The base holds a robot arm's shoulder drive above a stand; 200 a year. Datum: the shoulder axis on the stand's top, y rearward. The stand has M8 threads at x ±92, y -67 and 117, and 8 mm dowels at x ±96, y 25, 7 mm proud. From above comes the drive: a 99.96 mm spigot 11 mm long under a 139 mm ring, which rests at z 137 and has six M5 threads on a 122 mm circle. Its 60 mm square motor hangs to z 36. Two M8 stop screws stand at radius 98 mm, 143.5° either side of straight ahead, and take 1.2 kN; the arm's buffer sweeps at z 142. An M32 conduit fitting enters at y 129. A 144 x 104 mm connector panel covers the back at y 162, centred at z 70, with M4 screws at ±66, ±46 mm. Three earth wires end inside. Tilt reaches 200 N m and twist 120 N m.

A hollow housing with a motor inside, 200 times a year, suits a sand casting in A356: a pattern pays back where a die would not. It is open below and at the back, so motor, screws and wires can be reached. Side walls are 5.5 mm, with 1° of draft. The underside and the back carry 2 mm of stock for milling.

The roof is 11 mm thick at z 140. A 140 mm recess, 3 mm deep, seats the drive's ring and leaves 8 mm under it, and the top stays 2 mm below the sweeping buffer. The stop screws have the roof's full 11 mm of thread.

The foot is 222 mm square and 14 mm thick, spot-faced round the bolts. Under it one dowel fits an 8.02 mm hole and the other a slot, so their spacing need not be exact. Three small bosses under the roof take M4 earth screws.

CAD program (build123d, mm):

```python
"""Base."""

import math
from build123d import *

def polar(radius, angle, x=0, y=0):
    return x + radius * math.cos(math.radians(angle)), y + radius * math.sin(math.radians(angle))


def circle_of(pcd, count, start=0, x=0):
    return [polar(pcd / 2, start + 360 * k / count, x) for k in range(count)]


def corners(dx, dy, x=0, y=0):
    return [(x + i * dx, y + j * dy) for i in (-1, 1) for j in (-1, 1)]


PITCH = {3: 0.5, 4: 0.7, 5: 0.8, 6: 1, 8: 1.25, 10: 1.5, 12: 1.75, 32: 1.5}
TAP_DRILL = {3: 2.5, 4: 3.3, 5: 4.2, 6: 5, 8: 6.8, 10: 8.5, 12: 10.2, 32: 30.5}
CLEAR = {3: 3.4, 4: 4.5, 5: 5.5, 6: 6.6, 8: 9, 12: 13.5}
LEAD_IN = 0.5
DRAFT, POCKET_DRAFT, STOCK, CAST_R = 1, 2, 2, 3  # sand castings
SPOT_FACE = 1.5
CENTRE = [(0, 0)]
PIN_SLIP = 8.02
PIN_SOCKET = 8.5
PIN_SLOT_L, PIN_SLOT_W = 10, 8.04  # the second dowel of each pair enters a slot that points at the first
FOOT_W, FOOT_T, FOOT_Y, FOOT_R = 222, 14, 25, 6
FOOT_BOLTS, FOOT_SPOT = corners(92, 92, y=FOOT_Y), 17
FOOT_PINS = [(x, FOOT_Y) for x in (-96, 96)]
BASE_R, BASE_BACK, BASE_H, BASE_CORNER, EDGE_R = 78, 162, 140, 3, 2
BASE_WALL, BASE_BACK_WALL, BASE_ROOF = 5.5, 8.5, 11
RING_D = 140
RING_SINK = 3
SPIGOT_D = 100
RING_SCREWS = circle_of(122, 6)
DUCT_Y = 129
DUCT_THREAD = 32
SHOULDER_STOP_R, SHOULDER_STOP_ANGLE = 98, 143.5
SHOULDER_STOPS = [polar(SHOULDER_STOP_R, -90 + s * SHOULDER_STOP_ANGLE) for s in (-1, 1)]
PANEL_Z = 70
PANEL_R = 6
PANEL_WINDOW = (126, 82)
PANEL_SCREWS = corners(66, 46)
BASE_EARTHS, EARTH_BOSS_D, EARTH_BOSS_H = [(-28, 140), (-44, 128), (-58, 116)], 11, 4  # under the roof: to forearm, connector plate and power socket
EARTH_Z = BASE_H - BASE_ROOF - EARTH_BOSS_H
BACK = Plane(origin=(0, BASE_BACK, PANEL_Z), x_dir=(-1, 0, 0), z_dir=(0, 1, 0))


def boss(d, z0, z1, spots=CENTRE, plane=Plane.XY, mode=Mode.ADD):
    with Locations(*[plane.location * Pos(x, y, (z0 + z1) / 2) for x, y in spots]):
        Cylinder(d / 2, abs(z1 - z0), mode=mode)


def bore(d, z0, z1, spots=CENTRE, plane=Plane.XY):
    boss(d, z0, z1, spots, plane, Mode.SUBTRACT)


def tap(size, face, depth, spots=CENTRE, plane=Plane.XY):
    """Blind threads from a face, drilled three pitches deeper."""
    bore(size, face, face + depth, spots, plane)
    bore(TAP_DRILL[size], face, face + depth + math.copysign(3 * PITCH[size], depth), spots, plane)


def dowel_hole(d, face, depth, spots):
    """Blind reamed holes that end in the drill's point."""
    way = round(math.copysign(1, depth))
    bore(d, face, face + depth, spots)
    with Locations(*[(x, y, face + depth + way * 0.15 * d) for x, y in spots]):
        Cone(*(d / 2, 0.1)[::way], 0.3 * d, mode=Mode.SUBTRACT)
    lead_in(d, face, -way, spots)


def dowel_slot(spot, margin=0):
    with BuildSketch() as outline:
        with Locations(spot):
            SlotOverall(PIN_SLOT_L + 2 * margin, PIN_SLOT_W + 2 * margin)
    return outline.sketch


def dowel_sockets(hole, slot):
    """In an underside, a reamed hole that places the piece and a slot that only clocks it."""
    dowel_hole(PIN_SLIP, 0, PIN_SOCKET, [hole])
    pocket(dowel_slot(slot), 0, PIN_SOCKET)
    pocket(dowel_slot(slot, LEAD_IN), 0, LEAD_IN, 45)


def lead_in(d, face, way, spots=CENTRE, plane=Plane.XY):
    """A chamfer at the mouth of a bore that opens upward (way 1) or downward (-1)."""
    with Locations(*[plane.location * Pos(x, y, face - way * LEAD_IN / 2) for x, y in spots]):
        Cone(*(d / 2, d / 2 + LEAD_IN)[::way], LEAD_IN, mode=Mode.SUBTRACT)


def patch(x0, x1, y0, y1, radius=0, mode=Mode.ADD):
    """A rectangle by its edges, in the sketch that is being built."""
    with Locations(((x0 + x1) / 2, (y0 + y1) / 2)):
        if radius:
            RectangleRounded(abs(x1 - x0), abs(y1 - y0), radius, mode=mode)
        else:
            Rectangle(abs(x1 - x0), abs(y1 - y0), mode=mode)


def oblong(x0, x1, y0, y1, radius=0):
    with BuildSketch() as outline:
        patch(x0, x1, y0, y1, radius)
    return outline.sketch


def centred(length, width, radius=0, x=0, y=0):
    return oblong(x - length / 2, x + length / 2, y - width / 2, y + width / 2, radius)


def disc(d, x=0):
    with BuildSketch() as outline:
        with Locations((x, 0)):
            Circle(d / 2)
    return outline.sketch


def pad(outline, z0, z1, draft=0, plane=Plane.XY, mode=Mode.ADD, end_r=0):
    """An outline extruded from z0 to z1; with draft it narrows on the way, and end_r rounds its far edge."""
    for face in outline.faces():
        start = face if face.normal_at().Z * (z1 - z0) > 0 else -face
        with BuildPart(mode=Mode.PRIVATE) as lump:
            extrude(Pos(0, 0, z0) * start, abs(z1 - z0), taper=draft)
            if end_r:
                fillet(lump.edges().group_by(Axis.Z)[-1 if z1 > z0 else 0], end_r)
        add(plane.location * lump.part, mode=mode)


def pocket(outline, z0, z1, draft=0, plane=Plane.XY, end_r=0):
    pad(outline, z0, z1, draft, plane, Mode.SUBTRACT, end_r)


def lean(height, draft=DRAFT):
    return height * math.tan(math.radians(draft))


def base_outline(radius, back, corner):
    with BuildSketch() as outline:
        with BuildLine():
            Polyline((radius, 0), (radius, back), (-radius, back), (-radius, 0))
            ThreePointArc((-radius, 0), (0, -radius), (radius, 0))
        make_face()
        fillet(outline.vertices().group_by(Axis.Y)[-1], corner)
    return outline.sketch


def base_casting():
    spread = lean(BASE_H + STOCK)
    with BuildPart() as casting:
        pad(base_outline(BASE_R + spread, BASE_BACK + STOCK + spread, BASE_CORNER + spread), -STOCK, BASE_H, DRAFT, end_r=EDGE_R)
        pad(centred(FOOT_W, FOOT_W, FOOT_R, y=FOOT_Y), -STOCK, FOOT_T, POCKET_DRAFT)
        fillet(casting.edges().filter_by(lambda e: abs(e.center().Z - FOOT_T) < 0.01 and abs(e.center().X) < BASE_R + spread and e.center().Y > -BASE_R - spread), EDGE_R)
        pocket(base_outline(BASE_R + spread - BASE_WALL, BASE_BACK + spread - BASE_BACK_WALL, 2 * CAST_R + spread), -STOCK, BASE_H - BASE_ROOF, DRAFT, end_r=CAST_R)
        pocket(disc(SPIGOT_D - 2 * STOCK), BASE_H - BASE_ROOF, BASE_H, POCKET_DRAFT)
        for spot in BASE_EARTHS:
            pad(Pos(*spot) * disc(EARTH_BOSS_D), BASE_H - BASE_ROOF, EARTH_Z - STOCK, POCKET_DRAFT)
        fillet(casting.edges().filter_by(GeomType.CIRCLE).filter_by(lambda e: abs(e.radius - EARTH_BOSS_D / 2) < 0.001), EDGE_R)
    return casting.part


with BuildPart() as base:
    add(base_casting())
    split(bisect_by=Plane.XY)
    split(bisect_by=BACK, keep=Keep.BOTTOM)
    bore(RING_D, BASE_H - RING_SINK, BASE_H)
    bore(SPIGOT_D, BASE_H - BASE_ROOF, BASE_H)
    lead_in(SPIGOT_D, BASE_H - RING_SINK, 1)
    bore(CLEAR[5], BASE_H - BASE_ROOF, BASE_H, RING_SCREWS)
    bore(DUCT_THREAD, BASE_H - BASE_ROOF, BASE_H, [(0, DUCT_Y)])
    bore(8, BASE_H - BASE_ROOF, BASE_H, SHOULDER_STOPS)
    bore(CLEAR[8], 0, FOOT_T, FOOT_BOLTS)
    bore(FOOT_SPOT, FOOT_T - SPOT_FACE, FOOT_T, FOOT_BOLTS)
    dowel_sockets(*FOOT_PINS)
    bore(EARTH_BOSS_D, EARTH_Z - STOCK, EARTH_Z, BASE_EARTHS)
    tap(4, EARTH_Z, 8.5, BASE_EARTHS)
    pocket(centred(*PANEL_WINDOW, PANEL_R), -2 * BASE_BACK_WALL, 0, plane=BACK)
    bore(4, -2 * BASE_BACK_WALL, 0, PANEL_SCREWS, BACK)

result = base.part
```
